A swivelling roller arm has to be stopped at both ends of its swing. This part extends the arm to reach the stops, and it also clamps the roller's end cap. 200 a year.

Datum: the cap's outer face, square to the arm; outward positive along the arm. The cap has a 17 mm hole and is 10 mm thick there. Behind it the arm has an M16 thread, 32 mm deep. The stops are two upright plates, one each side, reaching from 111 to 137 mm out. The fitter can set them as close as 38 mm apart, and the arm must still swing a little. Nothing may stand out beyond 170 mm.

Someone hauling on a roller presses the part against a plate's outer edge with 330 N. It is fitted with a spanner, at 60 N m, and lives in wet grit.

The pin is a shouldered stud: one piece of 22.225 mm C45 bar, with an M16 thread turned on its inner end. At 143 mm long it passes the plates by 6 mm, and with the plates 38 mm apart it still has 8 mm either side.

The side load bends it with 330 × 137 = 45 N m, or 42 N/mm² in the full bar. The joint at the cap matters more. Tightening to 60 N m clamps with about 19 kN, and the shoulder, a ring from 17 to 22.2 mm, would only start to open at about 83 N m. The thread therefore never works as a hinge.

A relief, 13 mm in diameter and 5 long, lets the shoulder seat fully. It lies inside the cap's hole. The thread ends 35 mm in, so 25 mm grips the arm. Two flats, 19 mm across and 20 long, take the spanner. Zinc plating keeps it removable.

CAD program (CadQuery, mm):

```python
"""Stop pin."""

import cadquery as cq

ARM_THREAD = 16
END_BOLT_L = 35
PIN_D, PIN_L = 22.225, 143
PIN_FLATS, PIN_FLAT_AT, PIN_FLAT_L, RELIEF_D, RELIEF_W = 19, 20, 20, 13, 5
CHAMFER = 1

pin = (
    cq.Workplane("XY")
    .circle(PIN_D / 2)
    .extrude(PIN_L)
    .faces(">Z")
    .edges()
    .chamfer(CHAMFER / 2)
    .faces("<Z")
    .workplane()
    .circle(RELIEF_D / 2)
    .extrude(RELIEF_W)
    .faces("<Z")
    .workplane()
    .circle(ARM_THREAD / 2)
    .extrude(END_BOLT_L - RELIEF_W)
    .faces("<Z")
    .edges()
    .chamfer(1.5 * CHAMFER)
)

flat_x = (PIN_FLATS + PIN_D) / 2
flats = (
    cq.Workplane("XY", origin=(0, 0, PIN_FLAT_AT))
    .pushPoints([(flat_x, 0), (-flat_x, 0)])
    .rect(PIN_D, PIN_D)
    .extrude(PIN_FLAT_L)
)

result = pin.cut(flats)
```
